- Top of a classroom robot's box. Children take it off without tools to change cells, and set up to 100 g of their own electronics on it.
- Datum: centre of the box, x to the side, y to the rear.
- Four walls, 3 mm thick, outer faces at x = ±38.5 and y = ±59.5. Tongues on their upper edges rise 3 mm: 16.8 wide at y = −34, 0 and 34 on the sides, 15.2 wide at x = ±15.4 on front and rear.
- The side walls have spare M3 nut slots at x = ±37, y = ±47, for clubs that want the lid locked in transport.
- A control board lies below, from y = −39.5 to −3.5 and x = −33 to 33. Jumper wires with 2.54 mm square housings run from it to the electronics on top.
- 500 a year, used indoors.

"Without tools" rules out screws in daily use, and a hinge would add parts. The lid simply drops between the walls' tongues and rests on the edges beside them. The tongues keep it from sliding, and 100 g presses with only 1 N.

It is 3 mm plywood, so it ends flush with the tongues and gives a flat top for add-ons. The notches have 0.2 mm free at each end of a tongue, and as much across the wall: they are 3.2 mm deep, so the lid measures 70.6 × 112.6 mm between tongues that stand 71 and 113 mm apart. With notches 3 mm deep it would have no play there, and could jam.

Its edges are flush with the walls, and no finger enters a 3 mm slot, so these give children nothing to lift it by. For that it has a finger hole, 20 mm across, at x = 0, y = 30. The cells lie 27 mm below the lid there, which leaves room for a fingertip.

The jumper wires leave through two slots, 36 × 3 mm, at y = −31 and −18, over the control board. At 3 mm wide they pass a 2.54 mm housing, so a wire can be pushed through with its ends on.

Four open notches at y = ±47 line up with the spare nut slots, for anyone who wants to screw the lid down. Everything is one laser-cut outline.

The model, in FreeCAD:

```python
"""Lid."""

import FreeCAD as App
import Part
from FreeCAD import Vector

SHEET = 3
BOX_W = 77  # width of the box
BOX_L = 119
END_FINGERS = 5
SIDE_FINGERS = 7
FINGER_PLAY = 0.2
END_FINGER = BOX_W / END_FINGERS
SIDE_FINGER = BOX_L / SIDE_FINGERS
NOTCH_DEPTH = SHEET + FINGER_PLAY  # the lid drops in between the tongues without jamming
MID_Y = BOX_L / 2
M3_HOLE = 3.2
FLOOR_SCREW_Y = 47  # each way from the middle
LID_SLOT = (36, 3)
LID_SLOT_YS = (28.5, 41.5)
LIFT_HOLE = 20  # takes a finger
LIFT_HOLE_Y = 30  # behind the middle, over the cells


def rectangle(width, length, x=0, y=0):
    """A flat rectangle centred on x, y."""
    return Part.makePlane(width, length, Vector(x - width / 2, y - length / 2, 0))


def screw_notch(x, y):
    """A flat slot along x, centred on x, y."""
    r = M3_HOLE / 2
    left = x - SHEET / 2
    right = x + SHEET / 2
    return Part.Face(Part.Wire([
        Part.LineSegment(Vector(left, y - r, 0), Vector(right, y - r, 0)).toShape(),
        Part.Arc(Vector(right, y - r, 0), Vector(right + r, y, 0), Vector(right, y + r, 0)).toShape(),
        Part.LineSegment(Vector(right, y + r, 0), Vector(left, y + r, 0)).toShape(),
        Part.Arc(Vector(left, y + r, 0), Vector(left - r, y, 0), Vector(left, y - r, 0)).toShape(),
    ]))


def cover_outline():
    """The lid owns the box's corners, and has a screw notch in each."""
    notches = []
    for x in (-END_FINGER, END_FINGER):
        for y in (-MID_Y, MID_Y):
            notches.append(rectangle(END_FINGER + FINGER_PLAY, 2 * NOTCH_DEPTH, x, y))
    for x in (-BOX_W / 2, BOX_W / 2):
        for y in (-2 * SIDE_FINGER, 0, 2 * SIDE_FINGER):
            notches.append(rectangle(2 * NOTCH_DEPTH, SIDE_FINGER + FINGER_PLAY, x, y))
        for y in (-FLOOR_SCREW_Y, FLOOR_SCREW_Y):
            notches.append(screw_notch(x, y))
    return rectangle(BOX_W, BOX_L).cut(notches)


openings = [rectangle(*LID_SLOT, 0, y - MID_Y) for y in LID_SLOT_YS]
lift_hole = Part.Circle(Vector(0, LIFT_HOLE_Y, 0), Vector(0, 0, 1), LIFT_HOLE / 2)
openings.append(Part.Face(Part.Wire(lift_hole.toShape())))
panel = cover_outline().cut(openings)

result = panel.extrude(Vector(0, 0, SHEET))
Part.show(result)
```
